The piston of a stud welding head, 16 mm thick, needs a part that brings in the weld current, stops it turning and carries a small lock cylinder. Sizes are in mm from the piston's axis at the height of its rear cross hole. The lock cylinder screws in from behind along that hole: M10 × 1, from 14 to 26 back. A fixed 5 mm pin, 10 right and 19 back, hangs from above to 5 below; the part slides along it as the piston rises 7. A fixed flange lies 15 above, a shield 18 ahead, with a radius of 8.5 in the corner between them, and the piston's loading slot starts 17 below. A fixed feed tube slants down and back from the shield to that slot; at 7 below, its back is 14.6 ahead. The current arrives by a braid with an M6 lug on the left. A spanner on the chuck turns the piston with 14 Nm. Twelve are made a year.

Current and torque both want a tight grip on the piston, so this is a split clamp in brass, which conducts and machines well. It is 14 thick, 7 above and below the cross hole. With the piston raised, 1 mm stays under the flange, and the loading slot is free by 10. With the piston down, the lower front edge passes the feed tube by 1.5. The upper front edge has a chamfer of 1 mm. Left sharp, with the piston raised it comes within 0.2 of the radius between flange and shield, which ordinary tolerances can use up, and the piston would then stop short. The chamfer leaves 0.6.

The bore is reamed to 16 and then slit 3 wide to the right. An M5 screw at 17 from the axis closes it. With 5 kN in the screw and the left wall as hinge, the bore is pressed with about 11 kN, and friction of 0.15 holds 2 × 0.15 × 11,000 × 0.008 = 26 Nm, well over 14.

The pin runs in a 5.5 hole, loose enough to slide without binding. Behind the bore the block reaches 26 back to give the lock cylinder its thread. The lug gets an M6 thread on the left face, away from the slit, where the metal is whole.

The model, in CadQuery:

```python
"""Current clamp."""

import math
import cadquery as cq

PITCH = {3: 0.5, 4: 0.7, 5: 0.8, 6: 1, 8: 1.25, 10: 1.5, 12: 1.75, 16: 2}
CLEARANCE = {3: 3.4, 4: 4.5, 5: 5.5, 6: 6.6, 8: 9}

BUSH = (16, 28, 37)  # LM16UU linear ball bush
PISTON_D = BUSH[0]
CLAMP_Z, CLAMP_T, CLAMP_XS, CLAMP_YS, CLAMP_SLIT, GUIDE_PIN, GUIDE_PIN_AT = -36, 14, (-20, 24), (-13, 26), 3, (5, 30), (10, 19)
CLAMP_CHAMFER = 1  # on the upper front edge, which rises toward the radius between flange and shield
LOCK_Z = CLAMP_Z + CLAMP_T / 2
LOCK_THREAD = 10
LOCK_FROM = 14
GUIDE_PIN_HOLE = GUIDE_PIN[0] + 0.5
CLAMP_SCREW, CLAMP_SCREW_X = 5, 17
LUG_T = 2
LUG_SCREW, LUG_SCREW_LENGTH, LUG_SCREW_Y = 6, 10, 17


def make_current_clamp():
    """Brings the weld current to the piston, keeps the slot facing the feed tube, and carries the lock cylinder. The origin lies on the piston's axis, 29 above its cross hole."""
    width, depth = CLAMP_XS[1] - CLAMP_XS[0], CLAMP_YS[1] - CLAMP_YS[0]
    clamp = (
        cq.Workplane("XY")
        .box(width, depth, CLAMP_T, centered=False)
        .translate((CLAMP_XS[0], CLAMP_YS[0], CLAMP_Z))
        .edges("|Z")
        .fillet(2)
    )

    front, top, bevel = CLAMP_YS[0], CLAMP_Z + CLAMP_T, CLAMP_CHAMFER
    clamp = clamp.cut(
        cq.Workplane("YZ", origin=(CLAMP_XS[0], 0, 0))
        .polyline([(front - bevel, top - 2 * bevel), (front + 2 * bevel, top + bevel), (front - bevel, top + bevel)])
        .close()
        .extrude(width)
    )

    # piston bore, guide pin hole and slit
    base = cq.Workplane("XY", origin=(0, 0, CLAMP_Z))
    clamp = (
        clamp
        .cut(base.circle(PISTON_D / 2).extrude(CLAMP_T))
        .cut(base.center(*GUIDE_PIN_AT).circle(GUIDE_PIN_HOLE / 2).extrude(CLAMP_T))
        .cut(base.center(CLAMP_XS[1] / 2, 0).rect(CLAMP_XS[1], CLAMP_SLIT).extrude(CLAMP_T))
    )

    # clamp screw: clearance as far as the slit's far side, thread from there on
    screw = cq.Workplane("XZ", origin=(CLAMP_SCREW_X, CLAMP_YS[1], LOCK_Z))
    grip = CLAMP_YS[1] + CLAMP_SLIT / 2
    clamp = (
        clamp
        .cut(screw.circle(CLEARANCE[CLAMP_SCREW] / 2).extrude(grip))
        .cut(screw.workplane(offset=grip).circle(CLAMP_SCREW / 2).extrude(-CLAMP_YS[0]))
    )

    # lug screw: blind thread, with the tap drill running on
    lug = cq.Workplane("YZ", origin=(CLAMP_XS[0], LUG_SCREW_Y, LOCK_Z))
    pitch = PITCH[LUG_SCREW]
    thread = math.ceil(LUG_SCREW_LENGTH - LUG_T + 1.5 * pitch)
    clamp = (
        clamp
        .cut(lug.circle(LUG_SCREW / 2).extrude(thread))
        .cut(lug.circle((LUG_SCREW - pitch) / 2).extrude(thread + math.ceil(2 * pitch)))
    )

    # lock cylinder
    lock = cq.Workplane("XZ", origin=(0, CLAMP_YS[1], LOCK_Z))
    return (
        clamp
        .cut(lock.circle((LOCK_THREAD - 1) / 2).extrude(CLAMP_YS[1]))
        .cut(lock.circle(LOCK_THREAD / 2).extrude(CLAMP_YS[1] - (LOCK_FROM - 1)))  # M10 x 1
    )


result = make_current_clamp()
```
